The carrier is the moving platform under a thermoshaker's heat sink. It rides a 3 mm circle at 1,500 rpm without spinning. Datum: z = 0 at the bearings' lower faces, x = y = 0 at the middle one.

- Four bearings, 22 mm outside and 7 mm wide: one at the centre, three at 50 mm radius at 30°, 150° and 270°. The outer three must stay seated if the platform is lifted. Their 12 mm washers and screws are fitted from above.
- Heat sink: flat seat at z = 9, M4 screws at (±62, ±35). It can reach 80 °C.
- Two springs, 15 mm outside and 11.8 mm inside, press down with 64 N each at (±76, 0), on seats at z = 7.5. A fixed 6 mm stud stands in each.
- A counterweight turns 1 mm below z = 0.
- Cables are tied near (±24, −58) and (57, −58).
- Shaking load is 60 N; every 100 g adds 3.7 N.
- Volume: 2,000 a year.

Light and stiff is the aim, since the carrier's own mass adds to the shaking force. Die-cast aluminium allows a 3 mm web with ribs 3 mm wide and 4 mm deep between the loaded points, and bosses only where something is seated or fixed. None of it reaches below z = 0, so it clears the counterweight.

The four bearing seats are bored in one set-up, so their spacing doesn't depend on the casting. They are 21.98 mm. From 25 to 80 °C aluminium outgrows the steel ring by about 22 × 10⁻⁵ × 55 = 0.012 mm, less than the nominal 0.02 mm of grip. M3 holes 14 mm either side of the outer seats' centres take washers that lap the rings by 1.5 mm. Above each seat an 18 mm opening admits the 12 mm washers.

Ears 174 mm across reach the springs outside the sink. Recesses 17 mm wide hold the coils, and the holes below clear the studs by over 1 mm all round the orbit. Six slots take cable ties.

The part in CadQuery (millimetres):

```python
"""Carrier."""

from math import atan2, cos, degrees, dist, radians, sin, tan
import cadquery as cq


def four(x, y):
    return [(i * x, j * y) for j in (-1, 1) for i in (-1, 1)]


def pairs(x, *ys):
    return [(i * x, y) for y in ys for i in (-1, 1)]


def moved(places, x, y):
    return [(p[0] + x, p[1] + y) for p in places]


IDLERS = [(50 * cos(radians(a)), 50 * sin(radians(a))) for a in (30, 150, 270)]
BEARING_D = 22
BEARING_W = 7
RELIEF_D = 18
WARM_SEAT_D = 21.98
RETAINERS = [(x - side * y, y + side * x) for x, y in IDLERS for side in (-14 / 50, 14 / 50)]  # their washers lap the outer rings
SPRINGS = pairs(76, 0)
SPRING_SEAT = 1.5
SPRING_SEAT_D = 17
SPRING_HOLE = 12.3
CARRIER_EARS = (174, 22)
CARRIER, CARRIER_Y, CARRIER_H, CARRIER_WEB, TIES = (136, 108), -12, 9, 3, [(-24, -58), (24, -58), (57, -58)]
SINK_SCREWS = four(62, 35)


def slab(size, r, z0, z1, draft=0, at=(0, 0)):
    """A rounded rectangle from z0 to z1, which narrows by the draft."""
    outline = cq.Sketch().rect(*size).vertices().fillet(r)
    return cq.Workplane(origin=(*at, z0)).placeSketch(outline).extrude(z1 - z0, taper=draft)


def pegs(places, d, z0, z1, draft):
    """Round pegs from z0 to z1, which narrow by the draft."""
    height = abs(z1 - z0)
    peg = cq.Solid.makeCone(
        d / 2, d / 2 - height * tan(radians(draft)), height, cq.Vector(0, 0, z0), cq.Vector(0, 0, z1 - z0)
    )
    return cq.Workplane().pushPoints(places).eachpoint(peg, True)


def bores(places, d, depth):
    """Straight round cutters from the bottom up."""
    return cq.Workplane().pushPoints(places).circle(d / 2).extrude(depth)


def carrier_casting():
    web = CARRIER_H - CARRIER_WEB
    casting = (
        slab(CARRIER, 6, CARRIER_H, web, 3, (0, CARRIER_Y))
        .union(slab(CARRIER_EARS, 10, CARRIER_H, web, 3))
        .union(pegs(SPRINGS, SPRING_SEAT_D + 3, web, 1.5, 3))
        .union(pegs([(0, 0), *IDLERS], BEARING_D + 7.5, web, 0, 3))
        .union(pegs(SINK_SCREWS, 9.6, web, 0, 3))
        .union(pegs(RETAINERS, 7.6, web, 0, 3))
    )
    spokes = [((0, 0), p) for p in IDLERS + SINK_SCREWS[:2] + SPRINGS]
    spokes += [*zip(IDLERS[1::-1], SINK_SCREWS), *zip(SPRINGS, RETAINERS[3::-3]), IDLERS[:2]]
    for a, b in spokes:
        rib = (
            cq.Workplane(origin=((a[0] + b[0]) / 2, (a[1] + b[1]) / 2, web))
            .slot2D(dist(a, b) + 3, 3, degrees(atan2(b[1] - a[1], b[0] - a[0])))
            .extrude(-4, taper=3)
        )
        casting = casting.union(rib)
    casting = (
        casting.cut(pegs([(0, 0), *IDLERS], BEARING_D - 1, 0, BEARING_W - 0.5, 3))
        .cut(pegs([(0, 0), *IDLERS], RELIEF_D, BEARING_W - 0.5, CARRIER_H, 3))
        .cut(pegs(SPRINGS, SPRING_HOLE, 0, CARRIER_H, 3))
        .cut(pegs(SPRINGS, SPRING_SEAT_D, CARRIER_H, CARRIER_H - SPRING_SEAT, 6))
        .cut(pegs(SINK_SCREWS, 3, 0, CARRIER_H, 1.5))
        .cut(pegs(RETAINERS, 2.3, 0, CARRIER_H, 1.5))
    )
    for at in moved(TIES, -4, 0) + moved(TIES, 4, 0):
        casting = casting.cut(slab((2.5, 5), 1, web, CARRIER_H, 3, at))
    return casting


carrier = (
    carrier_casting()
    .cut(bores([(0, 0), *IDLERS], WARM_SEAT_D, BEARING_W))
    .cut(bores(SINK_SCREWS, 4, CARRIER_H))
    .cut(bores(RETAINERS, 3, CARRIER_H))
)

result = carrier
```
